The middle of a three-jaw gripper's face is open over a greased drive pocket. This part closes it against chips and coolant mist, and comes off for greasing.
- Seat: 28 mm across and 1.9 mm deep; nothing may stand above the body's face. Heights are from the seat's floor.
- Screws: three countersunk M2.5, heads 4.7 mm, at radius 10.5 mm, midway between the jaws.
- Jaws: three at 120°, 7.98 mm wide. Closed, their solid part begins at radius 9.6 mm; inward of that, to radius 8 mm, a slit is free from 0.3 mm below the seat's floor to 2.2 mm above it. They move out by 4.2 mm, and the part is fitted with them open.
- Drive: comes within 0.3 mm of the seat's floor.
- No working load. 3,000 a year.

With no load to carry, the plate only has to stay flat, flush and free of rust. It is 304 stainless sheet, 1.9 mm thick to match its seat, and 27.6 mm across, which leaves 0.2 mm all round.

Three notches let the jaws through. They start at radius 9.1 mm, 0.5 mm short of the closed jaws' solid part, and are 8.6 mm wide, about 0.3 mm wider than the jaw on each side. The plate's edge then reaches into the jaws' slits, so the closed jaws nearly fill the notches. Open jaws stand at radius 12.2 mm: the plate drops straight in, but 3 mm of each notch is then uncovered.

The outline is laser cut, which needs no tool. Screw holes of 2.9 mm are drilled and countersunk to 5.5 mm in a jig, so the heads sink below the face. The countersink is 1.3 mm deep and leaves 0.6 mm of straight hole under it.

The part in FreeCAD (millimetres):

```python
"""Front plate."""

import math

import FreeCAD as App
import Part
from FreeCAD import Vector

JAWS = 3
JAW_ANGLES = [k * 360 / JAWS for k in range(JAWS)]
BOLT_ANGLES = [a + 180 / JAWS for a in JAW_ANGLES]
PLATE_D = 27.6
PLATE_T = 1.9
NOTCH_R, NOTCH_W, NOTCH_CORNER = 9.1, 8.6, 0.5  # clears the jaws' solid part
SCREW_R, SCREW_HOLE_D, SCREW_SINK_D = 10.5, 2.9, 5.5

plate = Part.makeCylinder(PLATE_D / 2, PLATE_T)

notch = Part.makeBox(PLATE_D, NOTCH_W, PLATE_T, Vector(NOTCH_R, -NOTCH_W / 2, 0))
upright = [e for e in notch.Edges if e.BoundBox.ZLength > PLATE_T / 2]
notch = notch.makeFillet(NOTCH_CORNER, upright)
for angle in JAW_ANGLES:
    plate = plate.cut(notch.rotated(Vector(0, 0, 0), Vector(0, 0, 1), angle))

sink_depth = (SCREW_SINK_D - SCREW_HOLE_D) / 2  # 90 degree countersink
for angle in BOLT_ANGLES:
    x = SCREW_R * math.cos(math.radians(angle))
    y = SCREW_R * math.sin(math.radians(angle))
    plate = plate.cut(Part.makeCylinder(SCREW_HOLE_D / 2, PLATE_T, Vector(x, y, 0)))
    plate = plate.cut(
        Part.makeCone(SCREW_HOLE_D / 2, SCREW_SINK_D / 2, sink_depth, Vector(x, y, PLATE_T - sink_depth))
    )

result = plate
Part.show(result)
```
